Two of these close in the teeth of a truck turret's slewing ring, so that no hand or stone gets between ring and pinions. Measured from the slewing axis and the top of the ring's seat, the pinions sweep out to 874 mm and the turning turret's underside is 138 mm up. The seat is 1,500 mm square with corners rounded to 100 mm; beyond its edges decks lie 38 mm lower at the truck's sides, and lids 25 mm lower fore and aft. Each guard is held at two of the seat's corners by separate lugs, which are welded to its outside and take an M10 bolt each, 935 mm from the axis. It must come off sideways with the turret in place. Four are made a year, for rain and washing down.

A half cylinder follows the swept circle with the least sheet. It is laser-cut from 3 mm S355, rolled to an inside radius of 890 mm, which clears the pinions by 16 mm, and painted.

The floor under it has three levels, so the lower edge is stepped. It stands on the seat at the corners, between 32° and 58° from the middle, and hangs 4 mm above decks and lids elsewhere. The steps are cut in the flat, before rolling. The upper edge ends 4 mm under the turret.

The steps lie as close to the seat as they safely can. The sheet crosses the seat's edges at 32.6° and 57.4°, so each of the four steps leaves a slot beside the seat, 5 mm wide and 25 or 38 mm high, which is too narrow for a finger. With steps only one degree further out, at 31° and 59°, the slots would be 13 mm wide, and a finger or a stone would reach the pinions.

The deep parts all lie outside the seat's edges, so a half draws straight out sideways without being lifted. Each half stops 2 mm short of the truck's centreline, which leaves a 4 mm joint between the two.

The part in CadQuery (millimetres):

```python
"""Gear guard. About the slewing axis, with its middle at +x. Heights are from the ground: the top of the ring's seat lies at z = 1728.1."""

import math
import cadquery as cq

T3 = 3.04
T13 = 12.7
T38 = 38.1
PEDESTAL_TOP = 1690
GROUT = 5  # the ring's seats are too large for the mill, so it is bedded in epoxy on both faces
RING_Z = PEDESTAL_TOP + T38 + GROUT
RING_HEIGHT = 128
GUARD_R = 890
GUARD_GAP = 4
GUARD_NOTCH = (32, 58)  # in degrees, just outside the seat's edges, so that no finger gets in beside them
BASE_Z = RING_Z + RING_HEIGHT + GROUT


def rolled(radius, thickness, first, angle, height):
    """Sheet on z = 0 that is rolled about z to that inside radius, anticlockwise from the first angle."""
    return (
        cq.Workplane("XZ")
        .moveTo(radius, 0)
        .rect(thickness, height, centered=False)
        .revolve(angle, (0, 0, 0), (0, 1, 0))
        .rotate((0, 0, 0), (0, 0, 1), first)
    )


def guard_steps():
    """Half of a guard's lower edge, over side deck, ring seat and lid: the angle at which each step ends, and its height."""
    return (GUARD_NOTCH[0], PEDESTAL_TOP + GUARD_GAP), (GUARD_NOTCH[1], PEDESTAL_TOP + T38), (90 - math.degrees(GUARD_GAP / 2 / GUARD_R), PEDESTAL_TOP + T13 + GUARD_GAP)


part = cq.Workplane()
start = 0
for end, foot in guard_steps():
    for first in (start, -end):
        sheet = rolled(GUARD_R, T3, first, end - start, BASE_Z - GUARD_GAP - foot)
        part = part.union(sheet.translate((0, 0, foot)))
    start = end

result = part
```
